This housing closes a servo motor's rear and carries brake, bearing and encoder. Millimetres; heights from the frame joint.

- Frame: 80 square with corner grooves; spigot 75.96 × 4 with O-ring; M4 threads at (35.5, −22) and quarter turns; 3 mm dowel at (−22, 35.5), standing 4.
- Brake: 69 across, 67.84 at its back, which lies at 31. On radius 29.7: M3 threads at 30°, 150°, 270°; 3 mm dowel at 105°, standing 4.
- Bearing liner: steel, 32.05 outside, from 31.2 to 40.7, with a 90 N wave washer at its far end. Shaft 12.
- Encoder base: bore 39.16, foot at 38.5, M2.5 screws on radius 23.5 at 90°, 210°, 330°.
- Encoder cover: gasket at 38.5, lip 70.1 across, M4 screws at (35.5, 22) and quarter turns.
- Terminal cover: overlaps the joint by 3.2, x −12.5 to 21.5, outside y −40.

Loads: 110 N at the bearing, 3.8 N m from the brake. 20,000 yearly.

The bearing must run true to the frame, so the 76 mm register, the 68 mm brake seat and the 32 mm liner seat are bored in one chucking. The nose and both end faces are turned too; the other walls and pockets stay as cast, in A380, with draft.

- The liner is 0.05 mm tight. Behind it a ledge with a 20 mm hole backs the wave washer and passes the shaft.
- The seat's wall rises as a nose 39 mm across, which leaves 3.5 mm round the liner. Its outside also centres the encoder base.
- A 3.5 mm floor carries the brake's screws. The dowel takes its torque, and a cone leads the dowel in.
- The frame screws' heads sit in corner pockets at 33.5, so a 4 mm head ends 1 mm below the encoder joint.
- A pocket round the nose saves metal and leaves three bosses for the encoder screws.
- A scallop 4.2 mm high clears the terminal cover. The cable side is raised to 43 mm from the axis.

The model, in build123d:

```python
"""Rear bracket."""

import math
from functools import cache
from build123d import *

FLANGE_T = 6
FRAME_L = 83
BRACKET_L = 38.5
Z_BRACKET = FLANGE_T + FRAME_L
STOCK = 0.5  # on cast faces that are machined
CORE_FILLET = 0.6
LEAD = 0.5  # lead-in chamfers
PITCH = {2: 0.4, 2.5: 0.45, 3: 0.5, 4: 0.7, 5: 0.8}
CLEAR = {2: 2.4, 2.5: 2.9, 3: 3.4, 4: 4.5}
DRILL_PAST = 3  # pitches of core hole under a blind thread
COVER_THREAD = 8.5
PILLAR_THREAD = 4.6
HALF, FLAT, LOBE, LOBE_R, GROOVE, GROOVE_R = 40, 22, 39.2, 1.5, 26.5, 5.5
EXTRUDED_STEP, CAST_STEP = (0.1, 0.4), (0.8, 1)  # slant and radius of the step from flat to lobe
LOBE_HOLE = (35.5, 22)
DOWEL_L = 8
DOWEL_SLIP = 3.1
STATOR_R = 36
REGISTER_R, REGISTER_L = 38, 4
BODY_DRAFT = 0.8
PAD_X, PAD_Y, PAD_R = -17, 43, 3  # the raised face on the cable side
PAD_POCKET, PAD_POCKET_AT, PAD_PIN_AT = (30, 3, 10), (3, -39.2), (22, -36)
TIE_SEAT, TIE_POCKET_R = 33.5, 4.4
ROOM_R, BRAKE_FLOOR, FLOOR_T, REAR_POCKET_R, YOKE_SEAT, YOKE_LEAD = 36.8, 31, 3.5, 35.3, 3, 1
REAR_BEARING = (12, 28, 8)
Z_REAR_BEARING = 120.5
WAVE_GAP = 1.2
SEAT_END = Z_REAR_BEARING + REAR_BEARING[2] + WAVE_GAP - Z_BRACKET
BUSH_R = 16
NOSE_R, NOSE_END, NOSE_HOLE_R = 19.5, 42.5, 10
BRAKE_R = 34
BRAKE_CIRCLE = 29.7
PILLAR_R = 23.5
BOX_X = 4.5
Z_BOX = 72.7
BOX_W = 34
BOX_ABOVE = 19.5
UP = (Align.CENTER, Align.CENTER, Align.MIN)
DOWN = (Align.CENTER, Align.CENTER, Align.MAX)


def turn(point, angle):
    c, s = math.cos(math.radians(angle)), math.sin(math.radians(angle))
    return (point[0] * c - point[1] * s, point[0] * s + point[1] * c)


def around(point, count, start=0):
    return [turn(point, start + 360 * k / count) for k in range(count)]


TIE_AT = around((LOBE_HOLE[0], -LOBE_HOLE[1]), 4)
COVER_SCREW_AT = around(LOBE_HOLE, 4)
DOWEL_AT = COVER_SCREW_AT[1]
LOBE_PIN_AT = TIE_AT + COVER_SCREW_AT[::2]
YOKE_SCREW_AT = around((BRAKE_CIRCLE, 0), 3, 30)
YOKE_DOWEL_AT = turn((BRAKE_CIRCLE, 0), 105)
PILLAR_AT = around((PILLAR_R, 0), 3, 90)
BRACKET_REGISTER = [(REGISTER_R + 0.3, 0), (REGISTER_R, 0.8), (REGISTER_R, REGISTER_L + LEAD), (STATOR_R, REGISTER_L + LEAD)]
REAR_SEAT = [(BRAKE_R + YOKE_LEAD, BRAKE_FLOOR - YOKE_SEAT), (BRAKE_R, BRAKE_FLOOR - YOKE_SEAT + YOKE_LEAD), (BRAKE_R, BRAKE_FLOOR), (BUSH_R + LEAD, BRAKE_FLOOR),
             (BUSH_R, BRAKE_FLOOR + LEAD), (BUSH_R, SEAT_END), (NOSE_HOLE_R, SEAT_END), (NOSE_HOLE_R, NOSE_END + 1)]
BRACKET_NOSE = [(NOSE_R - LEAD, NOSE_END), (NOSE_R, NOSE_END - LEAD), (NOSE_R, BRACKET_L), (HALF + 12, BRACKET_L)]


def half_section(points, blend=(), radius=1):
    """A profile to revolve, with the corners listed in blend rounded."""
    with BuildSketch() as sketch:
        Polygon(*points, align=None)
        if blend:
            fillet([v for v in sketch.vertices() if any(math.dist((v.X, v.Y), points[k]) < 1e-6 for k in blend)], radius)
    return Plane.XZ * sketch.sketch


def bore_section(points, blend=()):
    return half_section([*points, (0, points[-1][1]), (0, points[0][1])], blend)


def facing_section(points, beyond):
    """All that lies beyond a turned end and its shoulder."""
    return half_section([(0, beyond), (0, points[0][1]), *points, (points[-1][0], beyond)])


def body_section(pad=False):
    """The frame's outline; with pad that of bracket and cover, raised on the cable side."""
    slant, blend = CAST_STEP if pad else EXTRUDED_STEP
    eighth = [((HALF, FLAT), blend), ((LOBE, FLAT + slant), blend), ((LOBE, GROOVE), LOBE_R)]
    quarter = eighth + [((GROOVE, GROOVE), GROOVE_R)] + [(p[::-1], r) for p, r in eighth[::-1]]
    corners = [(turn(p, angle), r) for angle in (270, 0, 90, 180) for p, r in quarter]
    if pad:
        corners = [((GROOVE, -PAD_Y), PAD_R)] + corners[3:-2] + [((PAD_X - 2, -LOBE), blend), ((PAD_X, -PAD_Y), PAD_R)]
    with BuildSketch() as sketch:
        Polygon(*[p for p, _ in corners], align=None)
        for point, radius in corners:
            fillet(sketch.vertices().sort_by_distance((*point, 0))[0], radius)
    return sketch.sketch


def tie_pockets():
    """Room for the bracket screws' heads, open toward the lobe's corner."""
    with BuildSketch() as sketch:
        with PolarLocations(0, 4):
            with Locations((LOBE_HOLE[0] - TIE_POCKET_R, TIE_POCKET_R - LOBE_HOLE[1])):
                RectangleRounded(15, 15, TIE_POCKET_R, align=(Align.MIN, Align.MAX))
    return sketch.sketch


def pad_pocket():
    """Cores out the raised cable side of bracket and cover."""
    with BuildSketch() as sketch:
        with Locations(PAD_POCKET_AT):
            SlotOverall(*PAD_POCKET[:2])
    return sketch.sketch


def tapped(d, depth):
    """A blind thread with its core hole, going down from the origin."""
    with BuildPart() as hole:
        Cylinder(d / 2, depth, align=DOWN)
        Cylinder((d - PITCH[d]) / 2, depth + DRILL_PAST * PITCH[d], align=DOWN)
    return hole.part


def cored(section, depth, taper):
    """A drafted pocket with a rounded floor."""
    with BuildPart() as pocket:
        extrude(section, depth, taper=taper)
        fillet(pocket.edges().group_by(Axis.Z)[-1 if depth > 0 else 0], CORE_FILLET)
    return pocket.part


def at_height(points, z, flip=False):
    return [Location((x, y, z), (180 * flip, 0, 0)) for x, y in points]


@cache
def rear_bracket_casting():
    seat, ledge, floor, top = BUSH_R - STOCK, BRAKE_FLOOR - YOKE_SEAT, BRAKE_FLOOR + FLOOR_T, BRACKET_L + STOCK
    with BuildPart() as casting:
        extrude(Plane.XY.offset(-STOCK) * body_section(pad=True), BRACKET_L + 2 * STOCK)
        draft(casting.faces().filter_by(Axis.Z, reverse=True), Plane.XY.offset(-STOCK), BODY_DRAFT)
        # pocket under the encoder, round the bearing's nose
        revolve(half_section([(NOSE_R + 0.9, floor), (REAR_POCKET_R - 0.3, floor), (REAR_POCKET_R, top), (NOSE_R + 0.6, top)], blend=(0, 1)), Axis.Z, mode=Mode.SUBTRACT)
        revolve(bore_section([(NOSE_R + 0.6, top), (NOSE_R + 0.4, NOSE_END + STOCK)]), Axis.Z)
        with BuildSketch(Plane.XY.offset(floor)):
            with PolarLocations(PILLAR_R - 1.5, 3, 90):
                SlotCenterToCenter(3, 7)
        extrude(amount=top - floor, taper=3)
        # brake room and bearing seat
        revolve(bore_section([(REGISTER_R - 0.4, -STOCK), (REGISTER_R - 0.7, REGISTER_L), (ROOM_R, REGISTER_L), (ROOM_R - 0.7, ledge - 1), (BRAKE_R + 1.2, ledge),
                              (BRAKE_R - 0.4, ledge), (BRAKE_R - 0.7, BRAKE_FLOOR - STOCK), (seat + 0.25, BRAKE_FLOOR - STOCK), (seat - 0.3, SEAT_END - STOCK),
                              (NOSE_HOLE_R - 0.4, SEAT_END - STOCK), (NOSE_HOLE_R - 0.7, NOSE_END + STOCK)], blend=(6, 8)), Axis.Z, mode=Mode.SUBTRACT)
        # core pins lighten the lobes
        with Locations(*at_height(LOBE_PIN_AT, -STOCK)):
            Cone(2.15, 1.7, 12, align=UP, mode=Mode.SUBTRACT)
        with Locations((*PAD_PIN_AT, -STOCK)):
            Cone(2.85, 2.15, 22, align=UP, mode=Mode.SUBTRACT)
        with Locations(*at_height(COVER_SCREW_AT, top)):
            Cone(1.25, 1.5, 9, align=DOWN, mode=Mode.SUBTRACT)
        add(cored(Plane.XY.offset(top) * pad_pocket(), -PAD_POCKET[2], 2), mode=Mode.SUBTRACT)
        extrude(Plane.XY.offset(TIE_SEAT) * tie_pockets(), top - TIE_SEAT, taper=-3, mode=Mode.SUBTRACT)
        add(box_relief(), mode=Mode.SUBTRACT)
    return casting.part


def box_relief():
    """The scallop in the bracket's raised face that the terminal cover's upper end lies in."""
    high = Z_BOX + BOX_ABOVE + 1 - Z_BRACKET
    with BuildPart() as relief:
        with BuildSketch(Plane.XY.offset(-STOCK)):
            with Locations((BOX_X, 0.1 - HALF)):
                Rectangle(BOX_W + 1, 8, align=(Align.CENTER, Align.MAX))
        extrude(amount=high + STOCK, taper=2)
        fillet(relief.edges().group_by(Axis.Z)[-1].filter_by(Axis.Y), high)
    return relief.part


with BuildPart() as bracket:
    add(rear_bracket_casting())
    split(bisect_by=Plane.XY)
    revolve(facing_section(BRACKET_NOSE, NOSE_END + 2), Axis.Z, mode=Mode.SUBTRACT)
    revolve(bore_section(BRACKET_REGISTER), Axis.Z, mode=Mode.SUBTRACT)
    revolve(bore_section(REAR_SEAT), Axis.Z, mode=Mode.SUBTRACT)
    with Locations(*TIE_AT):
        Hole(CLEAR[4] / 2)
    with Locations(*YOKE_SCREW_AT):
        Hole(CLEAR[3] / 2)
    with Locations(YOKE_DOWEL_AT):
        Hole(DOWEL_SLIP / 2)
    with Locations((*YOKE_DOWEL_AT, BRAKE_FLOOR)):
        Cone(DOWEL_SLIP / 2 + YOKE_LEAD, DOWEL_SLIP / 2, YOKE_LEAD, align=UP, mode=Mode.SUBTRACT)
    with Locations(*at_height(COVER_SCREW_AT, BRACKET_L)):
        add(tapped(4, COVER_THREAD), mode=Mode.SUBTRACT)
    with Locations(*at_height(PILLAR_AT, BRACKET_L)):
        add(tapped(2.5, PILLAR_THREAD), mode=Mode.SUBTRACT)
    with Locations(DOWEL_AT):
        Cylinder(DOWEL_SLIP / 2, DOWEL_L / 2 + 1, align=UP, mode=Mode.SUBTRACT)

result = bracket.part
```
